Design the bottom piece of a 400 mm ball-shaped cage around a small quadcopter. The ball stands on it, and the battery passes up through its middle.

Datum: the floor at z = 0 and the ball's vertical axis. The ball's centre is at z = 187. Five cage stubs plug in, 72° apart. Each is 5.5 mm round, and its end lies at radius 103.3, z 19.9. From there it rises outward at 31.7°. It has a 3.1 mm hole, 12.7 deep, in its end, and a window 2.6 wide on its outer side, 3.8 to 6.6 from that point.

Stay within 205 mm of the ball's centre. Leave 100 mm diameter free for the pack. The ball weighs up to 1 kg, centred below z = 187, and must stand on a 15° slope. A 115 N knock beside the foot pulls a stub with up to 24 N. Stubs must go in by hand and come out again. Dry hall; 1,000 a year.

The slope sets the foot. A ring of 149 mm outside diameter, cut flat at the floor, touches out to radius 72.5. With the mass no higher than 187, it tips only beyond 21°. Its opening is 129 mm.

Five 9 mm legs rise to the stubs. I mould the piece in impact-modified PA6, since the stubs snap in and the foot lands hard. Ring and legs are cored from below by a 4 mm groove under a 2.8 mm roof, which avoids thick lumps of nylon. A band 1.9 thick and 7 high ties the legs together and runs out in five tongues.

Each socket is 5.7 mm in bore. A leaf 1.5 thick in its floor carries a peg for the stub's window. The leaf is rooted at the mouth, so a pull leans the peg deeper in. A 2.9 mm spigot enters the stub's end hole and stops the stub tilting off the peg. The sockets slope across the mould's draw, so they are moulded open above the peg and only their mouths are drilled, in a jig.

The part in FreeCAD (millimetres):

```python
"""Cage base."""

import FreeCAD as App
import Part
from FreeCAD import Vector
from math import asin, atan, cos, degrees, radians, sin, tan


def sind(angle):
    return sin(radians(angle))


def cosd(angle):
    return cos(radians(angle))


def tand(angle):
    return tan(radians(angle))


def polar(r, angle, z=0.0):
    return Vector(r * cosd(angle), r * sind(angle), z)


FLIP = App.Placement(Vector(), App.Rotation(Vector(1, 0, 0), 180))
CAGE_D = 400
CENTRE_Z = 187
EYE_D, EYE_ROD = 45, 5
EYE_ANGLE = 20
STRUT_D = 5.5
PIN_D = 3
PIN_BORE = PIN_D + 0.1
DRAFT = 2
SPHERE_R = (CAGE_D - EYE_ROD) / 2
EYE_R = (EYE_D - EYE_ROD) / 2
EYE_SPAN = degrees(asin(EYE_R / SPHERE_R))
PANEL_TILT = degrees(atan(2))
JOINT_ANGLE = PANEL_TILT / 2
STUB_SPAN = JOINT_ANGLE - EYE_ANGLE - EYE_SPAN
JOINT_R = SPHERE_R * cosd(STUB_SPAN)
LINK_L = 31
SOCKET_D = STRUT_D + 0.2
PEG_AT, PEG_L, PEG_W, PEG_H, PEG_LAND, PEG_HOOK = 4, 2.2, 2.2, 0.8, 0.5, 15
PEG_PLAY = 0.1
FOOT_R, FOOT_ROD, FOOT_Z = 69.5, 10, 4
GROOVE_W, GROOVE_ROOF = 4, 2.8  # foot ring and legs are cored from below
BRIDGE_W = 3
LEG_D = 9
BAND_R, BAND_T, BAND_H, BAND_SPAN = 100, 1.9, 7, 22.5
TONGUE_R, TONGUE_Z, TONGUE_SPAN = 135, 45, 5
RIB_T, RIB_H = 2.3, 5.5
KNEE_WINDOW_L, KNEE_WINDOW_W, KNEE_WINDOW_FLOOR = 5.5, 4, 3.5
SOCKET_OPEN, SOCKET_SINK_D = 7.5, 6.7  # a socket is moulded open above its peg, and drilled from there to its mouth
CHEEK_L, CHEEK_H = 9.5, 2.7  # the walls beside that opening end in a flat
LATCH_T, LATCH_ROOT, LATCH_SLIT, LATCH_SLOT_FROM = 1.5, 13, 1, -2  # the spring that carries the peg in the floor of each socket
SPIGOT_D, SPIGOT_L = PIN_BORE - 0.2, 4  # a spigot at the end of each socket enters the stub's pin hole, so that the stub can't tilt off the peg
EDGE = 0.3


def upright_face(points, y=0.0):
    """A face parallel to the XZ plane from (x, z) points."""
    corners = [Vector(x, y, z) for x, z in points]
    return Part.Face(Part.makePolygon(corners + corners[:1]))


def plate(points, width):
    """A plate from (x, z) points, with its width centred on the XZ plane."""
    return upright_face(points, -width / 2).extrude(Vector(0, width, 0))


def turned(points):
    """A solid of revolution about z from (radius, z) points."""
    return upright_face(points).revolve(Vector(), Vector(0, 0, 1), 360)


def rod(length, d):
    """A round-ended rod along x; its length counts between the centres of its ends."""
    x, r = length / 2, d / 2
    start, end = Vector(-x - r, 0, 0), Vector(x + r, 0, 0)
    left, right = Vector(-x, 0, r), Vector(x, 0, r)
    profile = Part.Wire([
        Part.Arc(start, Vector(-x - r * cosd(45), 0, r * sind(45)), left).toShape(),
        Part.LineSegment(left, right).toShape(),
        Part.Arc(right, Vector(x + r * cosd(45), 0, r * sind(45)), end).toShape(),
        Part.LineSegment(end, start).toShape(),
    ])
    return Part.Face(profile).revolve(Vector(), Vector(1, 0, 0), 360)


def pocket(length, width, depth, draft=1):
    """A rectangular pocket with its floor at z = 0, widening upward."""
    more = 2 * depth * tand(draft)
    x, y = length / 2, width / 2
    top_x, top_y = (length + more) / 2, (width + more) / 2
    wedge = Part.makeWedge(-x, 0, -y, -top_y, -top_x, x, depth, y, top_y, top_x)
    return wedge.rotated(Vector(), Vector(1, 0, 0), 90)


def below(frame, z):
    """A block that fills the space below a height z in a frame."""
    block = Part.makeBox(2 * CAGE_D, 2 * CAGE_D, CAGE_D, Vector(-CAGE_D, -CAGE_D, z - CAGE_D))
    return block.transformed(frame.toMatrix())


SOCKET = (App.Placement(Vector(0, 0, CENTRE_Z), App.Rotation(Vector(0, 1, 0), -JOINT_ANGLE))
          * App.Placement(Vector(0, 0, -JOINT_R), App.Rotation()))
MOUTH = SOCKET.multVec(Vector(LINK_L / 2, 0, 0))
BAND_Z = MOUTH.z - (MOUTH.x - BAND_R) * tand(JOINT_ANGLE)
FIVE = [App.Placement(Vector(), App.Rotation(Vector(0, 0, 1), 72 * k)) for k in range(5)]


def around(shape):
    """Five copies of a shape about z."""
    return [shape.transformed(turn.toMatrix()) for turn in FIVE]


def peg():
    """The barb on the latch in the floor of a socket whose mouth is toward +x; z points out of the ball. It has a ramp in front, and behind it a hooked face that a pull draws deeper in."""
    root, tip = SOCKET_D / 2 + PEG_PLAY, SOCKET_D / 2 - PEG_H
    return plate([(PEG_AT, tip), (PEG_AT + PEG_LAND, tip), (PEG_AT + PEG_L, root), (PEG_AT + (root - tip) * tand(PEG_HOOK), root)], PEG_W)


def blade_section(thick, high):
    """An upright wall's section, drafted up and down from its middle."""
    edge = thick / 2 - high / 2 * tand(DRAFT)
    return [(thick / 2, 0), (edge, high / 2), (-edge, high / 2), (-thick / 2, 0), (-edge, -high / 2), (edge, -high / 2)]


def upright_wall(path, thick, high, closed=False):
    """A thin upright wall through the points of a path, mitred at its corners; one solid a stretch."""
    level = [Vector(p.x, p.y, 0) for p in path]
    count, sections = len(path), []
    for k, point in enumerate(path):
        before = (level[k] - level[k - 1]) if k or closed else level[1] - level[0]
        before.normalize()
        after = (level[(k + 1) % count] - level[k]) if k < count - 1 or closed else before
        after.normalize()
        heading = before + after
        heading.normalize()
        across = heading.cross(Vector(0, 0, 1)) * (1 / heading.dot(after))
        corners = [point + across * u + Vector(0, 0, v) for u, v in blade_section(thick, high)]
        sections.append(Part.makePolygon(corners + corners[:1]))
    return [Part.makeLoft([sections[k], sections[(k + 1) % count]], True, True) for k in range(count if closed else count - 1)]


def socket_bore():
    """The room for a stub in a leg, with its lead-in, in the socket's frame."""
    r, sink, mouth = SOCKET_D / 2, SOCKET_SINK_D / 2, LINK_L / 2
    bore = turned([(0, -EDGE), (r, -EDGE), (r, mouth - sink + r), (sink, mouth), (0, mouth)])
    return bore.rotated(Vector(), Vector(0, 1, 0), 90)


def socket_window():
    """The opening over the inner stretch of a socket, drawn along the mould's pull."""
    r = SOCKET_D / 2
    start, end = SOCKET.multVec(Vector(-EDGE, 0, r)), SOCKET.multVec(Vector(SOCKET_OPEN, 0, -r))
    shaft = pocket(end.x - start.x, SOCKET_D, 2 * LEG_D)
    shaft = shaft.translated(Vector((start.x + end.x) / 2, 0, SOCKET.Base.z - r))
    along = SOCKET * App.Placement(Vector(), App.Rotation(Vector(0, 1, 0), 90))
    return shaft.cut(below(along, -EDGE)).cut(below(SOCKET, -EDGE))


def cheek_flat():
    """A flat across a socket's two cheeks, which leaves a land on each, in the socket's frame."""
    return plate([(0, CHEEK_H), (CHEEK_L, CHEEK_H), (CHEEK_L + CHEEK_H, 2 * CHEEK_H), (-CHEEK_H, 2 * CHEEK_H)], LEG_D)


def knee_window():
    return pocket(KNEE_WINDOW_L, KNEE_WINDOW_W, LEG_D).translated(Vector(BAND_R + 1, 0, BAND_Z + KNEE_WINDOW_FLOOR))


def latch_slot():
    """The opening in a socket's floor in which the latch lies, drawn along the mould's pull."""
    start, end = (SOCKET.multVec(Vector(x, 0, -SOCKET_D / 2)) for x in (LATCH_SLOT_FROM, LATCH_ROOT))
    shaft = pocket(end.x - start.x, PEG_W + 2 * LATCH_SLIT, 2 * LEG_D, draft=0.5)
    shaft = shaft.transformed(FLIP.toMatrix()).translated(Vector((start.x + end.x) / 2, 0, end.z + SOCKET_D / 2))
    return shaft.common(below(SOCKET, SOCKET_D / 4))


def latch():
    """A leaf rooted at the socket's mouth, so that a pull on the stub leans it into the stub's window; z points out of the ball."""
    top, back = SOCKET_D / 2 - PEG_H, SOCKET_D / 2 + LATCH_T
    return plate([(PEG_AT, top), (LATCH_ROOT + 1, top), (LATCH_ROOT + 1, back), (PEG_AT + (back - top) * tand(PEG_HOOK), back)], PEG_W)


root, knee = Vector(FOOT_R, 0, FOOT_Z), Vector(BAND_R, 0, BAND_Z)
shin = App.Placement(root, App.Rotation(Vector(1, 0, 0), knee - root))
shin_l = (knee - root).Length
half_tongue = [polar(BAND_R, BAND_SPAN, BAND_Z), polar(TONGUE_R, 36 - TONGUE_SPAN, TONGUE_Z)]
band = [knee, polar(BAND_R, BAND_SPAN / 2, BAND_Z), *half_tongue, polar(TONGUE_R, 36 + TONGUE_SPAN, TONGUE_Z),
        polar(BAND_R, 72 - BAND_SPAN, BAND_Z), polar(BAND_R, 72 - BAND_SPAN / 2, BAND_Z)]
walls = upright_wall([turn.multVec(p) for turn in FIVE for p in band], BAND_T, BAND_H, closed=True)
rib = upright_wall([polar(FOOT_R, 36, FOOT_Z), polar(BAND_R, 36, BAND_Z), polar(TONGUE_R * cosd(TONGUE_SPAN), 36, TONGUE_Z)], RIB_T, RIB_H)
leaf = latch().transformed((SOCKET * FLIP).toMatrix())
barb = peg().transformed((SOCKET * FLIP).toMatrix())
slot = latch_slot()
spigot = rod(SPIGOT_L, SPIGOT_D).translated(Vector((SPIGOT_L - SPIGOT_D) / 2, 0, 0)).transformed(SOCKET.toMatrix())
rooms = [socket_bore().transformed(SOCKET.toMatrix()), socket_window(), knee_window(), cheek_flat().transformed(SOCKET.toMatrix())]

leg_section = Part.Wire([Part.makeCircle(LEG_D / 2, root, knee - root)])
leg = Part.makePolygon([root, knee, MOUTH]).makePipeShell([leg_section], True, False, 1)

flute = pocket(BAND_R - FOOT_R - FOOT_ROD / 2, GROOVE_W, shin_l, draft=-1)
flute = flute.translated(Vector((FOOT_R + FOOT_ROD / 2 + BAND_R) / 2, 0, 0))
flute = flute.common(below(shin, LEG_D / 2 - GROOVE_ROOF))

groove_h = FOOT_Z + FOOT_ROD / 2 - GROOVE_ROOF
groove_top = GROOVE_W / 2 - groove_h * tand(DRAFT)
groove = turned([(FOOT_R - GROOVE_W / 2, 0), (FOOT_R + GROOVE_W / 2, 0), (FOOT_R + groove_top, groove_h), (FOOT_R - groove_top, groove_h)])
bridge = pocket(FOOT_ROD, BRIDGE_W, FOOT_ROD).translated(Vector(FOOT_R, 0, 0)).rotated(Vector(), Vector(0, 0, 1), 36)
groove = groove.cut(around(bridge))

base = Part.makeTorus(FOOT_R, FOOT_ROD / 2).rotated(Vector(), Vector(0, 0, 1), 18).translated(Vector(0, 0, FOOT_Z))
base = base.multiFuse(walls)
base = base.multiFuse([copy for stretch in rib for copy in around(stretch)])
base = base.multiFuse(around(leg))
base = base.cut(around(flute))
base = base.cut(around(slot))
base = base.multiFuse(around(leaf))
for room in rooms:
    base = base.cut(around(room))
base = base.multiFuse(around(barb))
base = base.multiFuse(around(spigot))
base = base.cut(below(App.Placement(), 0))
base = base.cut(groove)

result = base.removeSplitter()
Part.show(result)
```
